One of two blades of a lifting propeller that turns anticlockwise seen from above. It pivots on a fixed 10 mm steel sleeve, 47.5 mm from the shaft, in a 12.2 mm gap that also holds two 0.5 mm washers and a 0.5 mm spring washer. It must swing more than 90° either way for storage, past a hub block that ends 16.5 mm from the pivot. The next propeller's shaft is 975 mm away, so the tip must stay within 460 mm of its own. The rotor lifts 111 N at 2,860 rpm for long periods and up to 217 N at 4,000 rpm. Rain, crop chemicals and grit; damaged blades are replaced in the field. 3,600 a year, from a maker without composite lay-up.

With no lay-up and 3,600 a year, I mould the blade in glass-filled nylon. The tip runs at 441 mm, which leaves 93 mm to an equal neighbour.

Pull sizes the root. I estimate 79 g with its centre 199 mm out, so at 4,000 rpm (419 rad/s) it pulls 0.079 x 0.199 x 419² = 2.8 kN. The root is 28 mm wide and 10.4 mm thick. Solid, it would sink and cool slowly, so flutes core it from below and leave a 5.3 mm web. Beside the 10.2 mm eye 155 mm² remain, or 18 MPa on average. The thickness leaves 0.8 mm for the spring washer, so that swollen nylon doesn't jam.

Farther out, pitch falls from 22° to 8° at the tip, because speed through the air grows with radius. The chord is widest, 63 mm, at 155 mm. Bending under gusts remains to be tested.

The model, in CadQuery:

```python
"""Blade CCW. The origin is on the pivot's axis, at half the root's thickness; x runs outward and z up. Radii count from the shaft."""

from math import cos, radians, sin
import cadquery as cq

DRAFT = 1
PROP_D, PIVOT_X = 882, 47.5
BLADE_ROOT_W = 28
BLADE_ROOT_T = 10.4
BLADE_EYE_D = 10.2
BLADE_STATIONS = [  # radius, leading edge, trailing edge, pitch angle, thickness, rise
    (64, 13.4, -13.4, 0, 9.8, 0), (82, 15, -17, 9, 7.8, 0), (102, 17, -28, 18, 6, 0), (126, 20, -38, 22, 4.9, 0),
    (155, 22, -41, 21, 4.4, 0), (195, 23, -39, 19, 4.2, 0), (250, 22, -34, 16, 3.9, 0), (310, 20, -28, 13, 3.5, 1),
    (370, 17, -21, 11, 3, 1.5), (415, 12, -16, 9, 2.4, 2), (PROP_D / 2, 4, -14, 8, 1.8, 2.5),
]
AEROFOIL = [(0.03, 0.45), (0.12, 0.82), (0.3, 1), (0.55, 0.86), (0.8, 0.52)]  # share of the chord, share of the thickness
CAMBER, TRAILING_EDGE = 0.035, 0.9
CUFF_FULLNESS, CUFF_EDGE = 0.45, 5  # the first section is nearly as full as the root, so that the two blend
FLUTE_W, FLUTE_Y, FLUTE_X, BLADE_WEB = 3, (3.3, 9.5), (8.5, 70), 5.3  # the root is cored from below, along the pull


def blade_section(station, hand):
    """Points of the upper and the lower face, each from the leading to the trailing edge."""
    radius, lead, trail, angle, thickness, rise = station
    chord = lead - trail

    def point(share, height):
        y, z = lead - share * chord, height + CAMBER * (chord - BLADE_ROOT_W) * (4 * share * (1 - share) - 0.8)
        y, z = y * cos(radians(angle)) - z * sin(radians(angle)), y * sin(radians(angle)) + z * cos(radians(angle))
        return cq.Vector(radius - PIVOT_X, hand * y, z + rise)

    fullness, edge = (CUFF_FULLNESS, CUFF_EDGE) if station == BLADE_STATIONS[0] else (1, TRAILING_EDGE)
    heights = [(0, 0), *[(share, part ** fullness * thickness / 2) for share, part in AEROFOIL], (1, edge / 2)]
    return [[point(share, 0) + cq.Vector(0, 0, side * h / cos(radians(angle))) for share, h in heights] for side in (1, -1)]


def blade_edges(station, hand):
    steps = [share ** 0.5 for share in (0, *[s for s, _ in AEROFOIL], 1)]
    return [cq.Edge.makeSpline(points, parameters=steps) for points in blade_section(station, hand)]


def blade_flutes(form):
    """They leave an even web under the upper face."""
    (inner, outer), (start, end) = FLUTE_Y, FLUTE_X
    base = cq.Workplane("XY", origin=(0, 0, -BLADE_ROOT_T))
    height = BLADE_ROOT_T + 2
    loop, core = [
        base.pushPoints([(end / 2, 0)])
        .slot2D(end + 2 * outer + side * FLUTE_W, 2 * outer + side * FLUTE_W)
        .extrude(height, taper=side * 0.6)
        for side in (1, -1)
    ]
    slots = (
        base.pushPoints([((start + end) / 2, y) for y in (-inner, inner)])
        .slot2D(end - start + FLUTE_W, FLUTE_W)
        .extrude(height, taper=0.6)
    )
    return loop.cut(core).union(slots).intersect(form.translate((0, 0, -BLADE_WEB)))


hand = 1

sections = []
for station in BLADE_STATIONS:
    upper, lower = blade_edges(station, hand)
    sections.append(cq.Wire.assembleEdges([upper, cq.Edge.makeLine(upper.endPoint(), lower.endPoint()), lower]))

root = (
    cq.Workplane("XY")
    .moveTo(0, -BLADE_ROOT_W / 2)
    .hLineTo(BLADE_STATIONS[0][0] - PIVOT_X + 1.5)
    .vLineTo(BLADE_ROOT_W / 2)
    .hLineTo(0)
    .threePointArc((-BLADE_ROOT_W / 2, 0), (0, -BLADE_ROOT_W / 2))
    .close()
    .extrude(BLADE_ROOT_T / 2, both=True, taper=DRAFT)
)

blade = cq.Workplane(obj=cq.Solid.makeLoft(sections)).union(root)
blade = blade.cut(blade_flutes(blade))
blade = blade.cut(cq.Workplane("XY").cylinder(BLADE_ROOT_T, BLADE_EYE_D / 2))

result = blade
```
